An operator looks at a spinning wafer under a bright spot and tilts it 20° each way. This part joins the tilt motor's shaft to the side of the wafer spindle's housing and carries the whole spindle.

Datum: the tilt axis, where it meets the housing's flat side.
- Housing: the side is 42 mm wide, with two M4 threads 17 above the axis, 7 to each side of it.
- Motor shaft: 8 mm across, ending 2 short of the housing. Its flat is 3.5 from the axis, along the whole length in reach, and faces the operator when level.
- The motor's mounting plate is fixed and stands 16 from the housing. It reaches 22 above the axis.

The geared motor turns with 2 N m and holds with 2.5. The place is a clean room at 15 to 28 °C. One per station, 40 a year.

Only 16 mm lie between the housing and the fixed plate. The cradle is a block 14 mm thick, so it swings with 2 mm to spare. The heads of its two M4 screws are sunk 4 mm, flush with the face; standing proud, they would strike the plate.

Forty a year suit milling from 6061 bar. The shaft's 8 mm hole is reamed, because play there shows as a wobbling wafer, and the part is anodised black.

The block is 28 wide and 38 high. That leaves 8 mm of metal below the shaft, 3 beside the counterbores and 5 above them. The two screws share the holding torque at 2.5 N m / 14 mm = 179 N each.

The shaft enters 12 mm. An M4 x 10 set screw through the 10 mm side wall presses on its flat. Whether this one screw holds 2.5 N m without working loose is still to be tested.

CAD program (CadQuery, mm):

```python
"""Tilt cradle.

The brief's datum lies at x = 21, y = 0, z = 195; x points to the motor, y to the operator, z up.
"""

import cadquery as cq

HEAD_Z = 259
PITCH = {2.5: 0.45, 3: 0.5, 4: 0.7, 5: 0.8, 6: 1, 8: 1.25, 10: 1.5}
CLEARANCE = {2.5: 2.9, 3: 3.4, 3.5: 3.9, 4: 4.5, 5: 5.5, 6: 6.6, 8: 9, 10: 11}
CAP_HEAD = {2.5: 4.5, 3: 5.5, 3.5: 8, 4: 7, 5: 8.5, 6: 10, 8: 13}

MOTOR = 42
SPINDLE_RISE = 30
SPINDLE_PORT_Z = -17
TILT_Z = 195

result = (
    cq.Workplane("YZ", origin=(MOTOR / 2, 0, TILT_Z + 7))
    .rect(28, 38)
    .extrude(14)
    .edges("|X")
    .fillet(3)
    # Tilt pivot
    .faces(">X")
    .workplane(origin=(MOTOR / 2 + 14, 0, TILT_Z))
    .hole(8)
    # Clearance holes and counterbores for the spindle's side screws
    .faces(">X")
    .workplane(origin=(MOTOR / 2 + 14, 0, HEAD_Z - SPINDLE_RISE + SPINDLE_PORT_Z))
    .pushPoints([(-7, 0), (7, 0)])
    .cboreHole(CLEARANCE[4], CAP_HEAD[4] + 1, 4)
    # Tapped hole for the set screw, to four pitches past the tip
    .faces(">Y")
    .workplane(origin=(30, 14, TILT_Z))
    .hole(4, 0.5 + 10 + 4 * PITCH[4])
)
```
